Design the tube that guides the piston of a hardness tester's ram and ties the screw's bearing cartridge, on top, to the guide gland below. Heights are from the lower end.

- Gland: spigot 159.96 mm, 28 deep; eight 10 mm pins at height 16, at 30, 60, 120, 150, 210, 240, 300 and 330°.
- Cartridge: spigot 159.96 mm, collar resting on the tube's top at 725; six 12 mm pins at 685, every 60° from 30°.
- Piston: 159.92 mm, working from 40 to 563.
- Outside: passes a 172 mm hole.
- M8 × 1 switches at 278 and 551 (90°) and 52 (120°).
- Grease: nipple M6 × 1 at 266.5 (112°), 20 mm port at 285 (135°), closed by a push-in plug.
- The cartridge has an 8 mm hole for a hex key, which enters from the 90° side at 684, 19 mm towards 180°.

Air must escape below the piston, into the hollow beam that surrounds the tube from 10 to 245. The ends are pulled apart with 45 kN. Ten a year, in a dusty shop.

A 160 mm bore and a 172 mm hole leave room for a 5 mm wall, so I take cylinder tube, 170 × 160 mm, in S235. It is sawn to 725 mm. The bore is honed for the piston, and the ends are ground square to it, since the cartridge's collar sits on one.

Strength is no problem. Through the upper pins and the key hole, 2,592 − 360 − 45 = 2,187 mm² remain, and 45 kN gives 21 MPa. Each 12 mm pin presses on the wall with 7,500/(12 × 5) = 125 MPa, and each 10 mm pin with 113. This counts on all pins sharing the load, so their holes are drilled and reamed through the tube and into the spigots with the parts put together. Pins also keep welding heat away from the bore, which would pull it out of round.

The key hole is 9 mm, 1 mm wider than the cartridge's. A 5 mm vent at height 30, on the side away from the switches, lies below the piston's lowest position. Switches and nipple screw straight into the wall.

CAD program (build123d, mm):

```python
"""Housing tube."""

import math
from build123d import *

HOUSING_D, HOUSING_WALL, HOUSING_Z, HOUSING_TOP = 170, 5, 1970, 2695
HOUSING_BORE = HOUSING_D - 2 * HOUSING_WALL
GLAND_PIN, GLAND_PIN_Z, GLAND_PIN_ANGLES = (10, 24), 1986, (30, 60, 120, 150, 210, 240, 300, 330)
RAM_L = 614
RAM_Z = 1600
RAM_PILOT = 4
ROD_L = RAM_L - RAM_PILOT
PISTON_T = 23
PISTON_Z = RAM_Z + ROD_L
RAM_NUT = (63, 93, 93, 14, 70, 78, 9)
PIN_D = 12
PIN_Z = 2655
PIN_ANGLES = range(30, 360, 60)
VENT_Z = 2000
RAM_COUPLING = (55, 64, 19)
RAM_COUPLING_Z = 2648
CLAMP_SCREW_END = 6
KEY_HOLE = 8
RAM_SWITCH_ZS, RAM_SWITCH_ANGLES = (2248, 2521, 2022), (90, 90, 120)  # home, top limit and bottom limit, behind the housing
RAM_HOME = RAM_SWITCH_ZS[0] - PISTON_Z - PISTON_T
GREASE_PORT, GREASE_PORT_ANGLE, NIPPLE_ANGLE = 20, 135, 112  # with the ram at home, the port faces the ball nut's nipple and the tube's nipple the piston's groove
GREASE_PORT_Z, NIPPLE_Z = RAM_SWITCH_ZS[0] + RAM_NUT[3] / 2, PISTON_Z + RAM_HOME + PISTON_T / 2
LOW, HIGH = (Align.CENTER, Align.CENTER, Align.MIN), (Align.CENTER, Align.CENTER, Align.MAX)
UP = (0, 0, 1)
RIGHT = (1, 0, 0)
BACK = (0, 1, 0)


def on(x, y, z, up=UP, right=None):
    """A place whose z points along up; on an upright face its y points to the sky."""
    right = right or (RIGHT if abs(up[2]) > 0.99 else Vector(UP).cross(Vector(up)))
    return Plane((x, y, z), x_dir=right, z_dir=up).location


def circle_of(pcd, angles):
    return [(pcd / 2 * math.cos(math.radians(a)), pcd / 2 * math.sin(math.radians(a))) for a in angles]


def radial(d, z, angles):
    return [on(x, y, z, (2 * x / d, 2 * y / d, 0)) for x, y in circle_of(d, angles)]


def clamp_screws(coupling, z, d):
    """Where the axes of a coupling's two clamp screws leave a diameter, at the back. z is the coupling's lower end."""
    _, length, off = coupling
    return [on(-off, d / 2, z + u, BACK) for u in (CLAMP_SCREW_END, length - CLAMP_SCREW_END)]


def holes(places, d, depth):
    with Locations(*places):
        Cylinder(d / 2, depth, align=HIGH, mode=Mode.SUBTRACT)


through = 2 * HOUSING_WALL
with BuildPart() as tube:
    Cylinder(HOUSING_D / 2, HOUSING_TOP - HOUSING_Z, align=LOW)
    Hole(HOUSING_BORE / 2)
    holes(radial(HOUSING_D, PIN_Z - HOUSING_Z, PIN_ANGLES), PIN_D, through)
    holes(radial(HOUSING_D, GLAND_PIN_Z - HOUSING_Z, GLAND_PIN_ANGLES), GLAND_PIN[0], through)
    holes(radial(HOUSING_D, VENT_Z - HOUSING_Z, [270]), 5, through)  # breathes into the beam
    holes(radial(HOUSING_D, GREASE_PORT_Z - HOUSING_Z, [GREASE_PORT_ANGLE]), GREASE_PORT, through)
    holes(radial(HOUSING_D, NIPPLE_Z - HOUSING_Z, [NIPPLE_ANGLE]), 6, through)
    holes(clamp_screws(RAM_COUPLING, RAM_COUPLING_Z - HOUSING_Z, HOUSING_D)[:1], KEY_HOLE + 1, through)
    for z, angle in zip(RAM_SWITCH_ZS, RAM_SWITCH_ANGLES):
        holes(radial(HOUSING_D, z - HOUSING_Z, [angle]), 8, through)

result = tube.part
```
